This bracket carries a robot wrist's pitch and yaw motors. Datum: pitch axis z; x forward, y up, mm.

- Pitch motor: 46 across, rear face z = 20, front rim z = −23, inserted from −z. Rear M3 threads on a 38.5 circle at 15°, 105°, 195°, 285°. Plug at 60°, 11 wide, reaching radius 27.
- A bearing pin, shank 12, flange 16 x 1, sits behind that motor.
- Yaw motor: axis x = 49, front face y = 38, four M3 threads on a 41.5 circle at 45°.
- Below it turn a 32 hub, a tongue sweeping radius 18 up to y = 31.5, and the hand's drive, sweeping radius 24.2 at y = 0.
- Two M3 socket screws hold the tongue's plate (the roll plate) to the hub, at y = 27.2, z = ±6. They go in from +x, under the shelf.
- A cup over the yaw motor stands on the shelf: radius 26 about the yaw axis, drawn out 7 toward −x.
- Fork faces: z = ±24. Forearm: hollowed to radius 27.5 about the pitch axis, top y = 25. Pitch: 60° up, 90° down.
- A 4.5 x 2.2 cable reaches both motors, entering at z = 15 from a window in the forearm, straight behind the pitch axis.
- Peak torque: 6 N m per motor.
- 200 yearly.

Two crossed motors need a drum for one and a shelf for the other, joined by a short neck. With cable ways inside, that is a shape for printing: PETG, nearly solid, with the drum's closed end down. The shelf's round rim reaches 3 mm lower than that end, so the drum, the neck and the rim's curve are printed on supports.

The drum is 53 mm across and 46 mm long, which leaves 1 mm to the fork and the forearm. Its 3 mm end wall takes the pitch motor's screws. At 6 N m each sees 6,000 / (4 x 19.25) = 78 N. The bearing pin is pressed into the same wall.

The shelf is 9 mm thick. The yaw motor's screw heads are sunk 5.5 mm into it, above the swinging tongue, and still have 3.5 mm of plastic under them. The neck's back slopes so that it clears the forearm at 60° up.

The hand's drive comes closest. A flat at x = 24.8 alone would leave it no room, so a hollow of 24.9 mm radius about the yaw axis gives 0.7 mm. A lane under the motor guides the cable to the plug, and an opening leads on up to the shelf.

The model, in OpenSCAD:

```openscad
// Wrist bracket. Its origin lies on J4, the pitch axis; J5 is the yaw axis, and J6 the hand's drive.

$fn = 180;
eps = 0.01;

WRIST = 49;                              // J4 to J5
PITCH_UP = 60;
GAP = 1;                                 // between shells that move
FIT = 0.2;                               // across a printed seat
CLEAR = 3.4;                             // M3
SUNK_HEAD = 2.24;                        // ISO 10642: head over thread diameter
HEAD_BORE = 6.2;
REAR_PCD = 38.5;
NOTCH_W = 11.4;

SMALL_D = 46;
SMALL_FRONT_PCD = 41.5;
SMALL_PLUG_X = 27;
DRUM_WALL = 3;
IDLER_SHANK_D = 12;
IDLER_FLANGE_D = 16;
IDLER_FLANGE_T = 1;
WRIST_DRUM_R = 26.5;
WRIST_FLAT = 24.8;
WRIST_HALF = 23;
WRIST_LANE_R = 24.2;                     // cable way under J4
WRIST_LANE_Z = [12, 18.4];
WRIST_MOUTHS = [[250, 305], [338, 382]]; // where it is open; the first reaches past the forearm's window at full pitch down
RIM_ROOM_D = 49.8;                       // about J5: a hollow in the drum's flat, through which J6's front rim swings
J4_PLUG_ANGLE = 60;
SHELF_Y = 38;
SHELF_T = 9;
SHELF_CHAMFER = 2;
SHELF_SEAT = 3.5;                        // J5's screw heads are sunk above the way of the roll plate's tongue
TONGUE_ROOM_D = 39;
CUP_R = 26;
CUP_BULGE = 7;
NECK = [[20.5, 15.5], [30, 24]];
YAW_HUB_D = 32;
TONGUE_Y = 31.5;
CROSS_Y = 27.2;
CROSS_Z = 6;

underside = SHELF_Y - SHELF_T;
floor_z = WRIST_HALF - DRUM_WALL;
rear = WRIST - CUP_BULGE - CUP_R;

function polar(radius, angle) = radius * [cos(angle), sin(angle)];

// Places children on J5, with z along the yaw axis.
module on_shelf() {
    translate([WRIST, 0, 0]) rotate([-90, 0, 0]) children();
}

module rod(d, z0, z1) {
    translate([0, 0, z0]) cylinder(d = d, h = z1 - z0);
}

module countersunk(size, face, far) {
    head_d = SUNK_HEAD * size;
    depth = (head_d - CLEAR) / 2;
    rod(CLEAR, far - eps, face + eps);
    translate([0, 0, face - depth]) cylinder(d1 = CLEAR, d2 = head_d, h = depth);
    rod(head_d, face, face + eps);
}

// A bore with a lead-in at its mouth.
module seat(d, face, end, lead = 0.4) {
    rod(d, face - eps, end);
    translate([0, 0, face]) cylinder(d1 = d + 2 * lead, d2 = d, h = lead);
    rod(d + 2 * lead, face - eps, face);
}

module sector(radius, start, end) {
    intersection() {
        circle(radius);
        polygon([[0, 0], for (k = [0:4]) polar(2 * radius, start + (end - start) * k / 4)]);
    }
}

// Opens a cable way through a drum's wall, between two rounded lips.
module mouth(inner, outer, start, end) {
    difference() {
        sector(outer + 1, start, end);
        circle(inner - 1);
        for (a = [start, end])
            translate(polar((inner + outer) / 2, a)) circle((outer - inner) / 2 - 0.05);
    }
}

// Where a module's rear face is screwed on, with the idler pin behind it.
module rear_wall(face) {
    for (k = [0:3])
        rotate(J4_PLUG_ANGLE + 45 + 90 * k) translate([REAR_PCD / 2, 0, 0])
            countersunk(3, face + DRUM_WALL, face);
    rod(IDLER_SHANK_D, face - eps, face + DRUM_WALL + eps);
    rod(IDLER_FLANGE_D + 2 * FIT, face - eps, face + IDLER_FLANGE_T);
}

module shelf() {
    on_shelf() hull() for (x = [-CUP_BULGE, 0]) translate([x, 0, underside]) {
        cylinder(r1 = CUP_R - SHELF_CHAMFER, r2 = CUP_R, h = SHELF_CHAMFER);
        translate([0, 0, SHELF_CHAMFER]) cylinder(r = CUP_R, h = SHELF_T - SHELF_CHAMFER);
    }
}

module neck() {
    translate([0, 0, -WRIST_HALF]) linear_extrude(2 * WRIST_HALF)
        polygon([[0, 0], NECK[0], NECK[1], [NECK[1][0], SHELF_Y], [rear, SHELF_Y],
                 polar(WRIST_DRUM_R - 0.05, 177 - PITCH_UP)]);
}

module shelf_bores() {
    rod(RIM_ROOM_D, -NECK[0][1], NECK[0][1]);
    rod(YAW_HUB_D + 1.2, underside - eps, SHELF_Y + eps);
    rod(TONGUE_ROOM_D, NECK[1][1], TONGUE_Y + GAP);
    for (k = [0:3]) rotate(45 + 90 * k) translate([SMALL_FRONT_PCD / 2, 0, 0]) {
        rod(CLEAR, underside - 3, SHELF_Y + eps);
        rod(HEAD_BORE, underside - 3, SHELF_Y - SHELF_SEAT);
    }
}

// Ways for J4's plug, for the cable that reaches it round the module, and for the one that climbs to J5.
module cable_ways() {
    notch = NOTCH_W + 0.6;
    rotate(J4_PLUG_ANGLE) translate([0, -notch / 2, -WRIST_HALF - eps])
        cube([SMALL_PLUG_X + 1.5, notch, floor_z - 2 + WRIST_HALF + eps]);

    translate([0, 0, WRIST_LANE_Z[0]]) linear_extrude(WRIST_LANE_Z[1] - WRIST_LANE_Z[0]) {
        sector(WRIST_LANE_R + 1.2, WRIST_MOUTHS[0][0], 360 + J4_PLUG_ANGLE);
        for (angles = WRIST_MOUTHS)
            mouth(WRIST_LANE_R + 1.2, WRIST_DRUM_R, angles[0], angles[1]);
    }

    translate([0, 0, -3]) linear_extrude(14)
        polygon([[11, 21], [18, 18], [25, 30], [25, SHELF_Y], [25, SHELF_Y + eps],
                 [19, SHELF_Y + eps], [19, SHELF_Y], [11, 28]]);
}

difference() {
    union() {
        shelf();
        rod(2 * WRIST_DRUM_R, -WRIST_HALF, WRIST_HALF);
        neck();
    }
    translate([WRIST_FLAT, -15, -WRIST_HALF - eps])
        cube([40 - WRIST_FLAT, 30, 2 * (WRIST_HALF + eps)]);
    seat(SMALL_D + 1.5 * FIT, -WRIST_HALF, floor_z);
    rear_wall(floor_z);
    on_shelf() shelf_bores();
    // lets the roll plate's screws and their driver pass
    for (z = [-CROSS_Z, CROSS_Z])
        translate([WRIST, CROSS_Y, z]) rotate([90, 0, 90]) cylinder(d = HEAD_BORE, h = CUP_R);
    cable_ways();
}
```
